Design the right half of the calf's cover for a powered leg, 12 a year. It hides warm electronics, takes knocks and comes off sideways.

Knee axis is zero; x outward from the leg's middle, y rearward, z up along the frame, which leans 6° forward. The frame's wall is at x 31.5, with M2.5 threads at y −13, z −54, −108 and −162. Round the knee a cheek stands at x 38, with a bearing flange, 32.5 mm across, on it and an axle end at x 40.7. A glued cap closes the knee; it sits on a face at x 42.5, with 2 mm pegs at y −21.3, z 0 and y 31, z 7.

The left half meets this one at x 0 with 3 mm pegs, 4 mm long, at y 75, z −100 and y 67.6, z −135. The lower cover's seam starts at y −45, z −181 and rises 3.2° rearward.

Boards reach x 36. With the knee bent, a 50 mm wide adapter lies on a floor 43.5 mm from the axis that falls 20° rearward. Beside that floor, from z −45.5 down, the electronics tray's wall stands at x 28.4 to 29.9.

The cover is a hollow, double-curved half shell with an open top, and a dozen a year do not pay for a mould. It is sintered in PA12 with a 2.2 mm wall.

The calf swells to x 42.5, which leaves 2 to 4 mm outside the boards. At the top rear it is cut away to x 26, so the bent adapter has 1 mm on each side, and a 2 mm wall closes the cut's flank down to z −45, where the tray's wall takes over.

Round the knee stands a ring, 48 mm across, from x 38.6 to 42.5. It clears the cheek by 0.6 mm, the shell behind its lower part by only 0.3 mm, and its 38.5 mm hole clears the axle. Its face carries the cap, with holes for the pegs.

Three screws along the frame hold the front. The long rear edge would give way under a knock, so two bosses there have 3.5 mm sockets for the other half's pegs, and the halves brace each other. The pegs slide out sideways, so only the shell's own stiffness keeps the seam from gaping.

Six vents, 4.3 mm wide and 38 to 45 mm long, let warm air out.

The model, in CadQuery:

```python
"""Right side cover. Drawn as the left half and then mirrored, so it lies at negative x: outward is -x."""

import math
import cadquery as cq

LEAN = 6  # of the z axis, forward of upright
CHEEK_R = 25.5
CHEEK_OUT = 38
FRONT_Y = -45
WALL_OUT = 31.5
STRIP_Z = -181
COVER_WALL, SEAM = 2.2, 0.3
CALF_ROWS = [(-8, 40.5, 40.6, 22, 41, 0.85), (-13, 40.5, 40.6, 25, 49, 0.85), (-22, 40.5, 40.8, 29, 60, 0.85), (-33, 38.3, 41.7, 31, 71, 0.85), (-46, 34.8, 42.5, 33, 78, 0.85),
             (-58, 33.9, 42.5, 33, 81.5, 0.84), (-78, 33.9, 42.3, 33, 83, 0.82), (-110, 33.9, 41, 28, 77, 0.73), (-140, 33.9, 37.5, 15, 71.5, 0.6), (-167, 33.9, 35.6, 4, 71, 0.58),
             (-184, 33.9, 35.2, 4, 71, 0.58)]
CALF_FRONT = -46
CALF_EDGE = ((-23, -3), (-40, -26.5), (-43.6, -36), (-43.7, -46), (-40.7, STRIP_Z))  # leaves the bright strip of the frame bare
SEAM_SLOPE = 3.2
RING_R, RING_X = 24, (38.6, 42.5)
CAP_TAIL = ((12, 9.5), (34, 9.5), (35.2, -3), (29, -19), (6, -19))
CAP_PEGS, PEG_D = ((-21.3, 0), (31, 7)), 2
TROUGH_X, TROUGH_Y, TROUGH_SLOPE, TROUGH_DEPTH, TROUGH_WALL, TROUGH_WALL_END = 26, 27.5, 20, 43.5, 2, -45
VENT_FRONT, VENT_TOP, VENT_PITCH, VENT_W, VENT_LENGTHS = 5, -52, 11.8, 4.3, (45, 45, 45, 42, 40, 38)
PRY_NOTCH = (-26.5, 1.5, 2.5)  # y, wide, high
COVER_RECESS, COVER_HOLE, COVER_BOSS = 5.4, 2.9, 8.4
SIDE_SCREW_SEAT = 33.9
SEAM_PEGS, SEAM_PEG, SEAM_BOSS = ((75, -100), (67.6, -135)), (3, 4), (7, 5.5)  # the side covers brace each other at the rear
ENCODER_D = 37.5
ENCODER_EAR = 20.3
ENCODER_TURN = -25
X, Y = cq.Vector(1, 0, 0), cq.Vector(0, 1, 0)
TROUGH_NORMAL = cq.Vector(0, math.sin(math.radians(TROUGH_SLOPE)), math.cos(math.radians(TROUGH_SLOPE)))
TROUGH = cq.Plane(TROUGH_NORMAL * -TROUGH_DEPTH, X, TROUGH_NORMAL)  # its floor; its y runs downhill


def polar(radius, angle):
    """y and z of a point about the knee axis; the angle runs from the top toward the rear."""
    return radius * math.sin(math.radians(angle)), radius * math.cos(math.radians(angle))


def row(middle, pitch, count):
    return [middle + (k - (count - 1) / 2) * pitch for k in range(count)]


SIDE_SCREWS = [(-13, z) for z in row(-108, 54, 3)]
ENCODER_SCREWS = [polar(ENCODER_EAR, angle - ENCODER_TURN) for angle in (0, 180)]


def across(x):
    """The y-z plane at that x."""
    return cq.Workplane("YZ", origin=(x, 0, 0))


def rods(d, start, end, points):
    """Round bars along x, at those points in y and z."""
    return across(start).pushPoints(points).circle(d / 2).extrude(end - start)


def slab(xs, ys, zs):
    size = [b - a for a, b in (xs, ys, zs)]
    return cq.Workplane("XY").box(*size, centered=False).translate((xs[0], ys[0], zs[0]))


def even(rows, count):
    """Rows at even steps, on curves that pass through the given ones and never overshoot them."""
    steps = [math.hypot(b[0] - a[0], max(abs(v - u) for u, v in zip(a[1:], b[1:]))) for a, b in zip(rows, rows[1:])]
    rates = [[(v - u) / h for u, v in zip(a, b)] for a, b, h in zip(rows, rows[1:], steps)]
    slopes = [rates[0], *([2 * p * q / (p + q) if p * q > 0 else 0 for p, q in zip(a, b)] for a, b in zip(rates, rates[1:])), rates[-1]]
    out = []
    for i in range(count):
        s, k = i * sum(steps) / (count - 1), 0
        while k < len(steps) - 1 and s > steps[k]:
            s, k = s - steps[k], k + 1
        t, h = s / steps[k], steps[k]
        out.append([(1 + 2 * t) * (1 - t) ** 2 * a + t * (1 - t) ** 2 * h * p + t * t * (3 - 2 * t) * b + t * t * (t - 1) * h * q
                    for a, b, p, q in zip(rows[k], rows[k + 1], slopes[k], slopes[k + 1])])
    return out


def steepness(rows, k, column):
    """How much a wall grows, measured across, where that column slopes."""
    a, b = rows[max(k - 1, 0)], rows[min(k + 1, len(rows) - 1)]
    return min(math.hypot(1, (b[column] - a[column]) / (b[0] - a[0])), 2)


def calf_section(z, edge, half, middle, rear, fullness, front, inner):
    """Half of the calf at z: a flank that flares from the front edge, and a full, round corner to the rear seam."""
    run, flare = middle - front, half - edge
    a, b, c, d, e = (cq.Vector(x, y, z) for x, y in ((inner, front), (edge, front), (half, middle), (0, rear), (inner, rear)))
    flank = cq.Edge.makeBezier([b, b + cq.Vector(0.2 * flare, 0.4 * run, 0), c - Y * (0.3 * run), c])
    corner = cq.Edge.makeBezier([c, c + Y * (fullness * (rear - middle)), d + X * (fullness * half), d])
    return cq.Wire.assembleEdges([cq.Edge.makeLine(a, b), flank, corner, cq.Edge.makeLine(d, e), cq.Edge.makeLine(e, a)])


def calf(rows, count, front, wall=0):
    """The outside of a half cover or, with a wall, the room in it."""
    rows = [(z, edge - wall, half - wall, middle, rear - wall * steepness(rows, k, 4), fullness) for k, (z, edge, half, middle, rear, fullness) in enumerate(rows)]
    return cq.Workplane(obj=cq.Solid.makeLoft([calf_section(*r, front - wall, -2 - wall) for r in even(rows, count)]))


def seam_z(y):
    return STRIP_Z + (y - FRONT_Y) * math.tan(math.radians(SEAM_SLOPE))


def cap_ring():
    """The knee cap's circle with its tail, which leads an encoder's wires in the left half only."""
    start, rear_top, rear_middle, rear_bottom, end = CAP_TAIL
    thick = RING_X[1] - RING_X[0]
    tail = across(RING_X[0]).moveTo(*rear_top).threePointArc(rear_middle, rear_bottom).lineTo(*end).lineTo(*start).close().extrude(thick)
    return tail.union(across(RING_X[0]).circle(RING_R).extrude(thick))


FAR = 100


def side_shell():
    top = CALF_ROWS[0][0]
    room = (
        calf(CALF_ROWS, 30, CALF_FRONT, COVER_WALL)
        .cut(slab((-FAR, FAR), (TROUGH_Y, FAR), (top - TROUGH_WALL, 0)))
        .cut(slab((-FAR, FAR), (TROUGH_Y, TROUGH_Y + TROUGH_WALL), (-CHEEK_R, 0)))
        .cut(slab((-FAR, TROUGH_X + TROUGH_WALL), (TROUGH_Y, FAR), (TROUGH_WALL_END, 0)))
    )
    trough = cq.Workplane(TROUGH).center(0, FAR / 2).box(2 * TROUGH_X, 3 * FAR, FAR, centered=(True, True, False))
    y = CALF_EDGE[-1][0]
    outline = [*CALF_EDGE[:-1], (y, seam_z(y) + SEAM), (FAR, seam_z(FAR) + SEAM), (FAR, top - 0.2), (CALF_EDGE[0][0], top - 0.2)]
    cover = (
        calf(CALF_ROWS, 30, CALF_FRONT)
        .cut(room)
        .cut(trough)
        .intersect(across(SEAM / 2).polyline(outline).close().extrude(FAR - SEAM / 2))
        .union(cap_ring())
        .cut(rods(ENCODER_D + 1, CHEEK_OUT - 1, FAR, [(0, 0)]))
    )

    # way for an encoder's lead, which only the left half has; here the cap covers it
    lead = across(WALL_OUT).transformed(rotate=(0, 0, ENCODER_TURN)).center(20, 0).slot2D(2 * 8.5 + 9, 9).extrude(FAR)
    cover = (
        cover.cut(lead)
        .cut(rods(4.8, CHEEK_OUT, RING_X[1] - 1, ENCODER_SCREWS))
        .cut(rods(PEG_D + 0.6, RING_X[1] - 2.2, FAR, CAP_PEGS))
    )

    # vents, level with the ground when the wearer stands
    for k, length in enumerate(VENT_LENGTHS):
        vent = (
            cq.Workplane("YZ", origin=(WALL_OUT - 5, VENT_FRONT, VENT_TOP - k * VENT_PITCH))
            .transformed(rotate=(0, 0, -LEAN))
            .center(length / 2, 0)
            .rect(length, VENT_W)
            .extrude(FAR)
            .edges("|X")
            .fillet(0.8)
        )
        cover = cover.cut(vent)
    y, wide, high = PRY_NOTCH
    cover = cover.cut(across(WALL_OUT - 5).center(y, seam_z(y)).rect(wide, 2 * high).extrude(FAR))

    bosses = rods(COVER_BOSS, WALL_OUT, FAR, SIDE_SCREWS).intersect(calf(CALF_ROWS, 30, CALF_FRONT, COVER_WALL / 2))
    return (
        cover.union(bosses)
        .cut(rods(COVER_HOLE, SIDE_SCREW_SEAT - 5, SIDE_SCREW_SEAT + 1, SIDE_SCREWS))
        .cut(rods(COVER_RECESS, SIDE_SCREW_SEAT, SIDE_SCREW_SEAT + 20, SIDE_SCREWS))
        .union(rods(SEAM_BOSS[0], SEAM / 2, SEAM_BOSS[1], SEAM_PEGS))
    )


result = side_shell().mirror("YZ").cut(rods(SEAM_PEG[0] + 0.5, -SEAM_BOSS[1], 0, SEAM_PEGS))
```
